A 100 N tug on a solar panel's lead must end at the junction box's outer wall and not reach the crimp inside, for 25 years outdoors at -40 to +85 °C. The 6 mm cable runs in a rubber bush, 9 mm outside and 16 mm long beyond the wall, which rests in a half-round seat on the box, whose bore widens outward from 8.4 to 8.6 mm; the seat runs 11.8 mm out from the wall and has flat flanges at the height of the cable's axis, 22 mm wide overall and 2 mm thick, with 2.2 mm holes 6.2 mm from the wall and 8.5 mm to each side of the axis. The part sought closes this seat from above and is joined to the flanges for good; the box is flame-retardant polycarbonate, its lid overhangs 10.1 mm above the axis, and one million are needed a year.

The clamp must press the bush onto the cable and stay shut without attention. I mould it in the box's own flame-retardant polycarbonate, so that the two can be welded ultrasonically.

It is a half tube, 12 mm long with 2 mm walls, on flanges that match the seat. Its 8.3 mm bore squeezes the bush's 1.5 mm wall to 1.15 mm. Two round ribs stand 0.3 mm into the bore and press the wall down to 0.85 mm, so the rubber grips the cable there without a sharp edge cutting it. The grip at 100 N is still to be tested.

A ridge 0.3 mm high and 10 mm long on each side of the bore melts first and forms the weld. Two 2 mm pegs place the clamp in the seat's holes. Even without the weld's help along the cable, they would see 100 N / (2 x 3.14 mm²) = 16 MPa in shear.

Bore and ribs open toward the weld face, so the mould needs no slides.

CAD program (build123d, mm):

```python
"""Cable clamp. The origin is on the cable's axis, 6.2 mm outside the box's wall; X runs along the cable, and the weld face is at Z = 0."""

from build123d import *

WALL = 2
OUTLET_D = 8.3
SADDLE_L, SADDLE_W, PEG_D, PEG_H, PEG_PITCH = 12, 22, 2, 1.8, 17
RIB_R, RIB_H, RIB_PITCH = 1, 0.3, 5
RIDGE_L, RIDGE_H, RIDGE_Y = 10, 0.3, 6  # energy directors of the clamp's weld
ON_FLOOR = (Align.CENTER, Align.CENTER, Align.MIN)


def saddle():
    """A flanged half tube that lies over the bush."""
    with BuildPart() as half:
        with BuildSketch(Plane.YZ) as section:
            Circle(OUTLET_D / 2 + WALL)
            Rectangle(SADDLE_W, 2 * WALL)
            fillet(section.vertices().sort_by_distance((0, 0, 0))[:4], WALL / 2)
            Circle(OUTLET_D / 2, mode=Mode.SUBTRACT)
        extrude(amount=SADDLE_L / 2, both=True)
        split(bisect_by=Plane.XY)
    return half.part


with BuildPart() as clamp:
    with BuildSketch(), GridLocations(RIB_PITCH, 0, 2, 1), Locations((0, OUTLET_D / 2 - RIB_H + RIB_R)):
        Circle(RIB_R)
    revolve(axis=Axis.X, revolution_arc=180)
    add(saddle())
    # The ridges are drawn as moulded, and really melt away in the weld
    with BuildSketch(Plane.YZ), GridLocations(2 * RIDGE_Y, 0, 2, 1):
        Polygon((-RIDGE_H, 0), (0, -RIDGE_H), (RIDGE_H, 0), align=None)
    extrude(amount=RIDGE_L / 2, both=True)
    with Locations((0, 0, -PEG_H)), GridLocations(0, PEG_PITCH, 1, 2):
        Cylinder(PEG_D / 2, PEG_H, align=ON_FLOOR)

result = clamp.part
```
